A dog kennel's front wall needs one board that closes the wall above the doorway. Datum: the doorway's centre line and the board's lower seam; sizes in mm.

- Corner posts: inner faces 513 to the left and 187 to the right, each with a groove 12.4 wide and 6 deep.
- Jambs: from 109 to 139 on each side, tops 9 above the seam, with the same grooves in their outer faces.
- An arched trim will be fixed to the front. Its underside rises from 9 at the jambs' inner faces to 39 at the centre, and the board must not show below it. The trim's feet stand on the jambs' tops, out to 139, and are at least 16 high.
- Boards below: tongues 3 thick, reaching 4.2 above the seam, centred 7.5 behind the boards' front.
- Board above: starts at 66, with a slot 3.4 wide and 6 deep on the same centre.
- Outdoors; pine may swell 2.4 % across the grain.
- The roof can put 26 N on it.
- Yearly need: 10,000.

One board runs from post to post, 711 long with 0.5 of play at each end, so the grain spans the doorway unbroken. It is pine, 12 thick, moulded with a slot below and a 3 x 6 tongue above. Its shoulder stops at 64.2 and leaves 1.8 for swelling.

The doorway is then routed out in one setting. The lower part of the cut is 267 wide, so the board still enters each jamb's groove by 5.5. It passes 4 above the jambs' tops. The cutter leaves R4 corners, and these begin level with the tops, so they never bear on the jambs. The arched trim hides this gap.

Above that, the cut follows the trim's underside, an arc of R213. At the crown 25 of wood remains below the tongue. If 26 N above the doorway is carried right across to the posts, the moment is 26 x 513 x 187 / 700 = 3,600 N mm, or about 3 MPa, so it needs no lintel.

CAD program (CadQuery, mm):

```python
"""Door head board.

x = 0 is the board's middle, so the doorway's centre line is at x = 163; z = 0 is the lower seam.
"""

import cadquery as cq

WIDTH = 770
POST_W = 35
SPAN = WIDTH - 2 * POST_W
SILL_Z = 110
GROOVE_D = 6
END_PLAY = 0.5
BOARD_T = 12
COURSE = 66
EASE = 3
EASE_H = 14
EASE_R = (EASE**2 + EASE_H**2) / (2 * EASE)
SEAMS = [140 + COURSE * i for i in range(6)]
TONGUE_T, TONGUE_H, SLOT_W, SWELL = 3, 6, 3.4, 1.8  # each board has room to swell by 2.8 %
TONGUE_Y = (EASE + BOARD_T) / 2
ENTRY = GROOVE_D - END_PLAY
WALL_L = SPAN + 2 * ENTRY
DOOR_X, DOOR_W, DOOR_RISE, JAMB_W, JAMB_H = 163, 218, 30, 30, 303
NOTCH_R = 4
NOTCH_W, SPRING_Z = DOOR_W + 2 * (JAMB_W - ENTRY), SILL_Z + JAMB_H


def make_board(length, height=COURSE):
    shoulder = height - SWELL
    return (
        cq.Workplane("YZ")
        .moveTo(EASE, 0)
        # the face is eased toward each joint
        .radiusArc((0, EASE_H), EASE_R)
        .lineTo(0, shoulder - EASE_H)
        .radiusArc((EASE, shoulder), EASE_R)
        # tongue
        .lineTo(TONGUE_Y - TONGUE_T / 2, shoulder)
        .lineTo(TONGUE_Y - TONGUE_T / 2, shoulder + TONGUE_H)
        .lineTo(TONGUE_Y + TONGUE_T / 2, shoulder + TONGUE_H)
        .lineTo(TONGUE_Y + TONGUE_T / 2, shoulder)
        .lineTo(BOARD_T, shoulder)
        .lineTo(BOARD_T, 0)
        # slot
        .lineTo(TONGUE_Y + SLOT_W / 2, 0)
        .lineTo(TONGUE_Y + SLOT_W / 2, TONGUE_H)
        .lineTo(TONGUE_Y - SLOT_W / 2, TONGUE_H)
        .lineTo(TONGUE_Y - SLOT_W / 2, 0)
        .close()
        .extrude(length / 2, both=True)
    )


def door_notch():
    spring = SPRING_Z - SEAMS[-2]
    arch = (
        cq.Workplane("XZ")
        .moveTo(DOOR_X - DOOR_W / 2, spring)
        .threePointArc((DOOR_X, spring + DOOR_RISE), (DOOR_X + DOOR_W / 2, spring))
        .close()
        .extrude(BOARD_T, both=True)
    )
    jambs = (  # passes over the jambs' tops
        cq.Workplane("XZ")
        .center(DOOR_X, spring + NOTCH_R - JAMB_W / 2)
        .rect(NOTCH_W, JAMB_W)
        .extrude(BOARD_T, both=True)
        .edges("|Y")
        .fillet(NOTCH_R)
    )
    return arch.union(jambs)


result = make_board(WALL_L).cut(door_notch())
```
